- One of four feet that keep a cooler from sliding on a wet deck and from scratching it.
- Datum: the tub's underside, at the centre of a drilled 16 mm hole.
- The hole goes through a polyethylene skin of 3.2 mm, which may be 0.8 mm thinner or thicker, and on into rigid foam to 10 mm deep. The foot must also close it against water.
- Pushed in by hand from below, with no access from inside.
- Load: a full cooler with a person sitting on it, about 1,250 N over the four; also sideways shoves.
- Salt water, sun, frost.
- Number needed: 20,000 a year.

With no access behind the skin, the foot has to hold itself. It is one piece of EPDM, compression moulded: a pad with a barbed stem.

The stem is 16.4 mm in a 16 mm hole, so it seals. Its barb slopes out to 18 mm between 2.4 and 4 mm deep, exactly the range of the skin, and so draws thin and thick skins tight alike. The stem is hollow, with about 3 mm of wall at its root, and can squash as it is pushed through. At 9 mm it stops short of the hole's end.

The pad is 36 mm across and 3 mm thick, narrowing to 34 mm at the ground. A quarter of the load, 312 N, gives 0.34 MPa there, which this rubber bears easily.

The model, in FreeCAD:

```python
"""Foot. A pad whose hollow, barbed stem plugs a foaming hole."""

import FreeCAD as App
import Part
from FreeCAD import Vector

SKIN = 3.2
BASE_Z = 3
FOOT_D = 36
FOOT_HOLE = 16
FOOT_STEM = 9
SKIN_SCATTER, PLUG_BITE = 0.8, 0.2  # the barb slopes over this range of skin; the stem is oversize


def barb(hole, height):
    """From a soft stem's root to its barb's crest, (radius, depth): the sloping back draws a thin or a thick skin tight."""
    r = hole / 2 + PLUG_BITE
    return [(r, 0), (r, SKIN - SKIN_SCATTER), (r + height, SKIN + SKIN_SCATTER), (r + height, SKIN + SKIN_SCATTER + 0.5)]


r = FOOT_HOLE / 2
profile = [(0, -BASE_Z), (FOOT_D / 2 - 1, -BASE_Z), (FOOT_D / 2, 0), *barb(FOOT_HOLE, 0.8),
           (r - 1, FOOT_STEM), (r - 2.5, FOOT_STEM), (r - 3, 0), (0, 0), (0, -BASE_Z)]
outline = Part.makePolygon([Vector(x, 0, z) for x, z in profile])
foot = Part.Face(outline).revolve(Vector(0, 0, 0), Vector(0, 0, 1), 360)

result = foot
Part.show(result)
```
